On a small tracked vehicle an upright plate carries the sprocket drive. This piece links that plate to a lengthwise rail, so that blows on the sprocket reach the rail. Origin: the plate's outer face, the rail's top face and the rail's rear end; x outward, y rearward, z up.
- The rail's flat top lies at z = 0, from x = 57 to 77 mm, and ends at y = 0.
- The plate offers a flat face from y = -44 mm rearward, up to z = 24 mm.
- A bearing flange 104 mm across sits on the plate at y = 82, z = 41 mm.
- A wheel rim comes as far back as y = -46 mm. The sprocket's face is at x = 93 mm.
- Worst load: 2,100 N upward at the sprocket, at x = 98, y = 82 mm.
- Outdoors, in mud. 600 needed a year.

The piece bridges 57 mm of free length between plate and rail. Taken as the plate's only support, it is bent most at the plate, by 2,100 N x 98 mm = 206 N m. A 40 x 20 x 3 mm tube lying flat has about 1,780 mm³, which gives 116 MPa. The blow also comes 102 mm behind the tube's middle, and twists it with 2,100 N x 102 mm = 214 N m, or 57 MPa of shear. Together they make about 152 MPa, well inside S355.

A flat bar of the same weight would be much weaker in bending and would twist easily. The closed tube also gives a weld all round its end on the plate.

At 77 mm long it covers the full 20 mm width of the rail's top. Its 40 mm width gives two long seams there, and its 20 mm height stays 4 mm under the top of the plate, which leaves a ledge for the bead. A square saw cut at both ends is the only work on it. A bought 40 x 20 mm tube plug closes the outer end against mud.

The model, in CadQuery:

```python
"""Rail tie, drawn about its own middle, which lies at x = 38.5, y = -20, z = 10 from the plate's outer face, the rail's rear end and its top."""

import cadquery as cq

GAUGE = 600
WHEEL_ROW = 62
RAIL_ROW = WHEEL_ROW / 2
TUBE_W, TUBE_H, TUBE_WALL, TUBE_R = 40, 20, 3, 4
PLATE_X, PLATE_T = 194, 8
RAIL_TIE_L = GAUGE / 2 - RAIL_ROW + TUBE_H / 2 - PLATE_X - PLATE_T  # from a drive plate to the tail of its inner rail


def tube(length, w=TUBE_W, h=TUBE_H, wall=TUBE_WALL, r=TUBE_R):
    outer = cq.Workplane("YZ").rect(w, h).extrude(length / 2, both=True).edges("|X").fillet(r)
    bore = (
        cq.Workplane("YZ")
        .rect(w - 2 * wall, h - 2 * wall)
        .extrude(length / 2, both=True)
        .edges("|X")
        .fillet(r - wall)
    )
    return outer.cut(bore)


length = RAIL_TIE_L

result = tube(length)
```
